A lidar looks out through an open slot round our robot, and four posts must carry the upper body across that slot. They block its view, so keep them slim. The front pair stands 127 mm from the lidar, the rear pair 289 mm.

Heights are from the top of the steel shelf below. The steel deck's underside is at 59 mm. On each post's axis, a pillar's spigot comes up through the shelf: 11.9 mm in diameter, 5 mm high, with an M6 thread in its end. An M6 screw comes down through the deck into that thread and clamps the stack with about 6 kN. Trim sheets above and below have 17 mm holes for the post.

With a full tank and hard braking, one post carries about 130 N. The slot is open to mist and cleaning cloths. Yearly need: 800.

The clamping screw, not the robot's weight, loads this post, and the spigot sets how slim it can be. Over an 11.9 mm spigot, a 16 mm post keeps a 2 mm wall. It hides about 7 degrees of view in front and 3 degrees at the rear.

The lower end face, between its chamfers, has 58 mm², so 6 kN presses it with about 104 MPa. Stainless steel 316 yields only at about 200 MPa, so it bears that.

The post is 59 mm long, so its two end faces set the distance from shelf to deck. A 6.6 mm bore lets the screw through. The 12 mm counterbore is 7 mm deep for a 5 mm spigot, so the post always seats on the shelf and never on the spigot. A 0.4 mm bevel at its mouth helps it on.

The stainless steel is blackened, a thin finish that hardly changes the fit. Free-cutting steel, blackened and oiled, would turn more quickly from bar, but it doesn't suit this slot: cloths wipe the oil off, and in the mist the steel then rusts through the blackening.

The part in FreeCAD (millimetres):

```python
"""Slot post, of stainless steel 316, blackened: the slot is open to mist and cleaning cloths."""

import FreeCAD as App
import Part
from FreeCAD import Vector

SHELL_TOP = 285
RING_Z = 319
RING_H = 25
DECK_Z = RING_Z + RING_H
POST_D = 16
SPIGOT_D, SPIGOT_L = 12, 7
CLEAR = {3: 3.4, 4: 4.5, 6: 6.6, 8: 9, 12: 13}  # clearance holes, ISO 273


def rod(diameter, length, edge=0.5):
    """A turned rod with both ends chamfered."""
    bar = Part.makeCylinder(diameter / 2, length)
    rims = [e for e in bar.Edges if isinstance(e.Curve, Part.Circle)]
    return bar.makeChamfer(edge, rims)


POST_L = DECK_Z - SHELL_TOP

post = rod(POST_D, POST_L, 0.3)
post = post.cut(Part.makeCylinder(CLEAR[6] / 2, POST_L))
post = post.cut(Part.makeCylinder(SPIGOT_D / 2, SPIGOT_L))
post = post.cut(Part.makeCone(SPIGOT_D / 2 + 0.4, SPIGOT_D / 2, 0.4))

result = post
Part.show(result)
```
